- A benchtop chiller has a stainless drip tray under its cold bath. This part leads the water from the tray down through the machine room and out below the machine.
- Heights are from the bench. The tray's floor is 1.5 mm thick with its top at 227.5 mm, and is pierced to suit this part.
- The base's floor lies from 10 to 11.5 mm, with a 12 mm hole on the same vertical axis.
- The compressor's inverter, which is live, stands 20 mm from that axis. No drop may reach it.
- Flow: condensation and the odd spill, by gravity alone. No load but its own weight.
- Always damp inside, warm air outside.
- One per machine, 2,000 a year.

Water has to pass a live inverter, so I want a single length with no joint on the way. A straight stainless tube, 10 mm outside with a 1 mm wall, is sawn to 221.5 mm and welded to the tray. Stainless steel suits both the weld and the constant damp.

The upper end is flush with the tray's floor. If it stood proud, it would dam the water back.

The lower end is 6 mm above the bench, 4 mm below the base's underside, so drops fall clear instead of creeping along the sheet. In the base's 12 mm hole the tube has 1 mm of room all round. Towards the inverter, 15 mm of air remains.

The bore is 8 mm. Surface tension can hold back about 4 x 0.072 / (9,810 x 0.008) = 0.0037 m of water in it, so only a few drops stay in the tube.

The model, in CadQuery:

```python
"""Tray drain; z = 0 is its lower end, 6 mm above the bench."""

import cadquery as cq

SHEET = 1.5
DECK_Z = 226
FLOOR_Z = DECK_Z + SHEET
TRAY_DRAIN_Z = 6
TRAY_DRAIN = (10, 1)

d, wall = TRAY_DRAIN

result = (
    cq.Workplane("XY")
    .circle(d / 2)
    .circle(d / 2 - wall)
    .extrude(FLOOR_Z - TRAY_DRAIN_Z)
)
```
